- The port through which a small vacuum capacitor is pumped, and afterwards its permanent seal.
- Datum: the capacitor's axis; distances run radially outwards.
- Brazed in a 4.85 mm hole through the wall of a copper cap, from 14.15 to 15.65 mm.
- A moving bellows reaches 12.5 mm and must not be touched.
- After a bake at 330 °C the port is closed inside the vacuum oven, without filler or flame, to hold 10⁻⁶ mbar for life.
- A protective sleeve of 8 mm bore is then slipped over the closed end. With the sleeve on, nothing may pass 30 mm.
- 3,000 a year.

Closing without filler or flame means a cold weld: clean soft copper, squeezed hard enough, joins to itself. Oxygen-free copper does this and brazes into the cap, so the part is a short length of 4.8 mm tube with a 0.5 mm wall, sawn to length and pinched in the oven.

It starts 13.5 mm from the axis, which leaves 1 mm to the bellows. The round part runs to 19 mm. That puts 3.35 mm between the cap and the start of the pinch, so the jaws don't work the brazed joint.

From there the tube flattens over 3.4 mm to an edge 7.3 mm wide and 0.3 mm thick. The bore closes just before the edge, and the last 0.4 mm is the weld. The edge still passes through the 8 mm sleeve. It ends at 22.4 mm, with room for the sleeve to close over it. Such a thin edge must never be knocked. The outside is painted black.

CAD program (FreeCAD, mm):

```python
"""Exhaust tube. As pinched shut after pumping; the pinch begins on z = 0."""

import FreeCAD as App
import Part
from FreeCAD import Vector

TUBE_D, PINCH_AT = 4.8, 19
TUBE_WALL = 0.5
TUBE_AT = 13.5
TUBE_ROUND_L = PINCH_AT - TUBE_AT
PINCH_ROWS = [(0, TUBE_D, TUBE_D), (1.5, 6.3, 3.7), (3, 7.2, 1.1), (3.4, 7.3, 0.3)]


def pinch(rows, grow=0):
    """The tube's outside, grown by grow, from round on z = 0 to flat."""
    sections = []
    for along, wide, thick in rows:
        ellipse = Part.Ellipse(Vector(0, 0, along), wide / 2 + grow, thick / 2 + grow)
        sections.append(Part.Wire([ellipse.toShape()]))
    # solid, not ruled, not closed, highest degree 8
    return Part.makeLoft(sections, True, False, False, 8)


base = Vector(0, 0, -TUBE_ROUND_L)
tube = Part.makeCylinder(TUBE_D / 2, TUBE_ROUND_L, base)
tube = tube.cut(Part.makeCylinder(TUBE_D / 2 - TUBE_WALL, TUBE_ROUND_L, base))
tube = tube.fuse(pinch(PINCH_ROWS)).removeSplitter()
tube = tube.cut(pinch(PINCH_ROWS[:-1], -TUBE_WALL)).removeSplitter()

result = tube
Part.show(result)
```
